- Purpose: stop a drone's slide-in battery from creeping and rattling.
- It lies in a pocket 20.8 x 32.6 mm and 0.3 mm deep. Datum: the pocket's centre, y forward.
- Keep clear: a cable slot 7.6 x 3.8 mm centred at y = 12.7, and a countersunk screw at y = 7.0, whose head is 4.5 mm across and stands 0.1 mm above the pocket's floor.
- The pack is 20 mm wide and 17 mm high. It slides in along y, under a roof 17.7 mm above the pocket's floor, and must not catch the pad's edge.
- Load: 4 N downward.
- One fitted in each drone, 15,000 a year, plus one spare in each box. The pilot must be able to replace it.

Grip and easy replacement point to self-adhesive EPDM sheet, cut with a simple die.

Thickness is the tight point. The pack leaves 0.7 mm between pocket and roof, so I take 0.5 mm sheet. It stands 0.2 mm out of the pocket, enough to touch the pack but low enough for the pack to ride over the edge, and leaves 0.2 mm above.

The outline is 19 x 32 mm, which drops into the pocket with 0.9 mm to spare at each side and 0.3 mm at each end. A notch 8.4 mm wide and 12 mm long, open to the front, clears both the cable slot and the screw. It has only 0.4 mm to spare on each side of the slot, so the pad must be centred on the slot by eye as it is stuck down: against the pocket's side it would cover 0.5 mm of the slot. One open notch leaves no small islands to weed out after cutting. Corners have 0.8 mm radii, so they don't lift as the pack slides.

The part in build123d (millimetres):

```python
"""Battery pad."""

from build123d import *

PAD_R = 0.8
BATTERY_PAD = (19, 32)
BATTERY_PAD_T = 0.5
PAD_NOTCH = (8.4, 12)  # clears the cable slot and the countersunk screw


def whole(half):
    """An outline from its right half."""
    return [*half, *[(-x, y) for x, y in reversed(half)]]


def outline(points):
    return Polygon(*points, align=None)


def battery_pad_corners():
    (width, length), (notch, depth) = BATTERY_PAD, PAD_NOTCH
    return whole([(width / 2, -length / 2), (width / 2, length / 2), (notch / 2, length / 2), (notch / 2, length / 2 - depth)])


with BuildPart() as pad:
    with BuildSketch() as shape:
        outline(battery_pad_corners())
        fillet(shape.vertices(), PAD_R)
    extrude(amount=BATTERY_PAD_T)

result = pad.part
```
